- Carries the electronics in the tail of an indoor robot.
- Datum: robot's centre line, y to the rear, z = 0 on the steel bridge that supports the tray. M4 threads there: (±60, 158 and 198). Screw heads, 10.5 mm across, stand at (±84, 134 and 222). The bridge's front edge is at y = 124.
- To carry flat, on 8 mm standoffs: power board 150 × 116 at (95, 146), six M3 at x ±70 and 0, y ±53 from its centre; motor driver 150 × 96 at (−95, 156), M3 at ±70, ±43.
- Battery pack 112 × 20 at (−103, 97), M4 at ±62 along x.
- To carry upright, facing the rear: two lamp boards, M3 at x = ±93 and ±168, z = 51, standoff feet at y = 212; M18 sensor at x = 0, z = 45; 20 mm switch at x = −38, z = 24, its panel face at y = 239.5.
- Cover's inner face at y = 242; ceiling at z = 154 within x = ±112 and up to y = 227, at 103 beyond.
- About 1.2 kg in all; shocks at thresholds. 2,000 a year.

Everything here is light and hangs on small screws, so one bent sheet can hold it all. I use 1.5 mm galvanised steel, laser-cut and bent; zinc on the faces saves a coating step.

The floor is 350 mm wide and runs from y = 87 to the rear edge, just enough for both boards and the pack. Four tabs bend up from that edge. Two carry the lamp boards and one the sensor, all with their faces at y = 213.5. The fourth runs further back, to 239.5, so that the switch reaches through the cover. The tabs stand apart, so each can be bent without touching its neighbour.

Holes of 4.2 mm take self-clinching standoffs and 5.4 mm ones clinch nuts, so boards and pack are screwed from above with no loose nuts. Two 13 mm holes clear the front screw heads, the rear ones stand 3 mm behind the lamp tabs, and the tray lies flat on the bridge under four M4 screws. The pack's clinch nuts stand out below the floor, but ahead of the bridge.

CAD program (FreeCAD, mm):

```python
"""Rear tray."""

import math
import FreeCAD as App
import Part
from FreeCAD import Vector

LAMP_Z = 155
BEZEL_Z = 149
PLATE_T = 6
CASTER_Y = 178
CASTER_H = 98
BRIDGE_TOP = CASTER_H + PLATE_T
BRIDGE_POST_XY = (84, 44)
TRAY_HOLES = (60, 20)
THIN = 1.5
TRAY_FACE = 212
LAMP_HOLES = (-30, 45)
LAMP_BOARD_X = 123
DRIVER_XY = (-95, 156)
DRIVER_HOLES = (70, 43)
RESERVE_XY = (-103, 97)
RESERVE_HOLE = 62
BASE_BOARD_XY = (95, 146)
BASE_BOARD_SPOTS = [(x, s * 53) for x in (-70, 0, 70) for s in (1, -1)]
CONTACT_Y = 238
MAIN_SWITCH_X, MAIN_SWITCH_Z = -38, 128
SIDES = (1, -1)


def four(dx, dy, x=0, y=0):
    return [(x + i * dx, y + j * dy) for i in SIDES for j in (-1, 1)]


def holes(axis, a, b, d, spots):
    """Cylinders from a to b along Y or Z, at (x, z) or (x, y) spots."""
    if axis == "Y":
        return [Part.makeCylinder(d / 2, b - a, Vector(u, a, v), Vector(0, 1, 0)) for u, v in spots]
    return [Part.makeCylinder(d / 2, b - a, Vector(u, v, a)) for u, v in spots]


def bent(a, b, start, y, z, t):
    """Sheet from x = a to b that runs back from start to y, then up to z, bent to an inside radius of t."""
    bottom = BRIDGE_TOP
    cy, cz = y - 2 * t, bottom + 2 * t                 # bend axis

    def point(v, w):
        return Vector(a, v, w)

    def bend(radius):
        k = radius * math.sqrt(0.5)
        return Part.Arc(point(cy, cz - radius), point(cy + k, cz - k), point(cy + radius, cz)).toShape()

    outer, inner = bend(2 * t), bend(t)
    lower = Part.makePolygon([point(cy, bottom + t), point(start, bottom + t), point(start, bottom), point(cy, bottom)])
    upper = Part.makePolygon([point(y, cz), point(y, z), point(y - t, z), point(y - t, cz)])
    wire = Part.Wire(lower.Edges + [outer] + upper.Edges + [inner])
    return Part.Face(wire).extrude(Vector(b - a, 0, 0))


BASE_BOARD_SCREWS = [(BASE_BOARD_XY[0] + x, BASE_BOARD_XY[1] + y) for x, y in BASE_BOARD_SPOTS]
DRIVER_SCREWS = four(*DRIVER_HOLES, *DRIVER_XY)
LAMP_STANDOFFS = [(s * (LAMP_BOARD_X + u), LAMP_Z) for s in SIDES for u in LAMP_HOLES]
RESERVE_SCREWS = [(RESERVE_XY[0] + s * RESERVE_HOLE, RESERVE_XY[1]) for s in SIDES]
STANDOFF_HOLE, CLINCH_HOLE = 4.2, 5.4                  # self-clinching M3 standoff and M4 nut


def make_rear_tray():
    """Carries the base board, the wheel driver, the reserve pack, two lamp boards, the rear ultrasonic sensor and the main switch.
    Here z = 0 is the ground under the robot; the bridge's top, which is z = 0 in the brief, lies at 104."""
    face, top = TRAY_FACE + THIN, BRIDGE_TOP + THIN
    plate = Part.makeBox(350, 121, THIN, Vector(-175, 87, BRIDGE_TOP))
    plate = plate.makeFillet(4, [e for e in plate.Edges if e.BoundBox.ZLength > THIN / 2 and e.CenterOfMass.y < 88])
    flanges = []
    for a, b, y, z in ((-175, -84, face, LAMP_Z + 12), (84, 175, face, LAMP_Z + 12), (-16, 16, face, BEZEL_Z + 16),
                       (MAIN_SWITCH_X - 18, MAIN_SWITCH_X + 18, CONTACT_Y + THIN, MAIN_SWITCH_Z + 17)):
        flanges.append(bent(a, b, 200, y, z, THIN))
    tray = plate.multiFuse(flanges).removeSplitter()

    cuts = holes("Z", BRIDGE_TOP, top, STANDOFF_HOLE, BASE_BOARD_SCREWS + DRIVER_SCREWS)
    cuts += holes("Z", BRIDGE_TOP, top, CLINCH_HOLE, RESERVE_SCREWS)
    cuts += holes("Y", TRAY_FACE, face, STANDOFF_HOLE, LAMP_STANDOFFS)
    cuts += holes("Y", TRAY_FACE, face, 18.3, [(0, BEZEL_Z)])           # M18 sensor barrel
    cuts += holes("Y", CONTACT_Y, CONTACT_Y + THIN, 20.2, [(MAIN_SWITCH_X, MAIN_SWITCH_Z)])
    cuts += holes("Z", BRIDGE_TOP, top, 4.5, four(*TRAY_HOLES, y=CASTER_Y))
    cuts += holes("Z", BRIDGE_TOP, top, 13, four(*BRIDGE_POST_XY, y=CASTER_Y)[::2])
    return tray.cut(cuts).removeSplitter()


result = make_rear_tray()
Part.show(result)
```
